An end stop sits on two guide rails and is moved by hand from one pair of rail holes to another. Each axis has two pins that hold it against a crash, so 600 a year.

Looking down from the stop's top: a recess 8 mm wide and 6 deep, then a 6 mm hole 19 long, then the rail's own counterbore, also 6 mm, 4.5 deep. An M3 screw with a 5.5 mm head goes down through all of it into the beam. Its pull has to clamp the stop on the rail, and its head mustn't stand out.

The crash load is 2.2 kN, shared by both pins, and acts where stop and rail meet. The pin must drop in and lift out by hand, and must not go in unless the holes line up.

The load is shear at the joint, 1.1 kN on each pin, and the M3 screw shouldn't have to take it. So the pin is a tube round the screw: 5.9 mm outside, 3.4 inside, 18.3 mm² of metal. That gives 1,100 / 18.3 = 60 MPa, easy for quenched and tempered 42CrMo4.

The shank is 23 mm long. It goes through the 19 mm hole and 4 mm into the rail, which leaves 0.5 mm below it. It never touches bottom, so the flange always lands on the stop and passes the screw's pull to it. The flange is 7.5 wide and 2 thick; with a 3 mm screw head on top, everything stays 1 mm below the surface.

With 0.1 mm of play the pin drops in by hand, and a 0.3 mm chamfer finds the rail's hole. It is turned from bar, drilled and parted off, then tapped from the flange's end.

To lift it out by hand takes more: the flange lies 4 mm down in the recess with 0.25 mm round it, and a smooth bore leaves nothing to grip. So the bore is tapped M4, 5 mm deep from the flange's top. With the M3 screw out, an M4 x 20 screw turned in by hand stands 11 mm out of the stop, and draws the pin. The 3.4 mm bore serves as the thread's core hole, so the M3 screw still passes through. The thread ends 16 mm above the joint, where the pin keeps its 18.3 mm².

CAD program (OpenSCAD, mm):

```openscad
// Stop pin. z = 0 is the flange's underside, 6 mm below the stop's top, and z points up.
// It drops in only over a rail's hole. Its flange passes the screw's pull to the block,
// and its shank takes a crash in shear.

$fn = 96;

CLEARANCE = 3.4;  // M3
HEAD_ROOM = 6;  // M3 counterbores
EDGE = 0.3;

// hollow dowels that fill the rails' counterbores
STOP_PIN_D = HEAD_ROOM - 0.1;
STOP_PIN_L = 23;
STOP_FLANGE_D = 7.5;
STOP_FLANGE_T = 2;

// M4 from the flange's top, for a screw that draws the pin; the bore is its core hole
STOP_PULL_D = 4;
STOP_PULL_DEPTH = 5;

STOP_PIN_OUTSIDE = [
    [STOP_PIN_D / 2 - EDGE, -STOP_PIN_L],
    [STOP_PIN_D / 2, -STOP_PIN_L + EDGE],
    [STOP_PIN_D / 2, 0],
    [STOP_FLANGE_D / 2, 0],
    [STOP_FLANGE_D / 2, STOP_FLANGE_T]
];
STOP_PIN_INSIDE = [
    [STOP_PULL_D / 2, STOP_FLANGE_T],
    [STOP_PULL_D / 2, STOP_FLANGE_T - STOP_PULL_DEPTH],
    [CLEARANCE / 2, STOP_FLANGE_T - STOP_PULL_DEPTH],
    [CLEARANCE / 2, -STOP_PIN_L]
];

module pin() {
    rotate_extrude()
        polygon(concat(STOP_PIN_OUTSIDE, STOP_PIN_INSIDE));
}

pin();
```
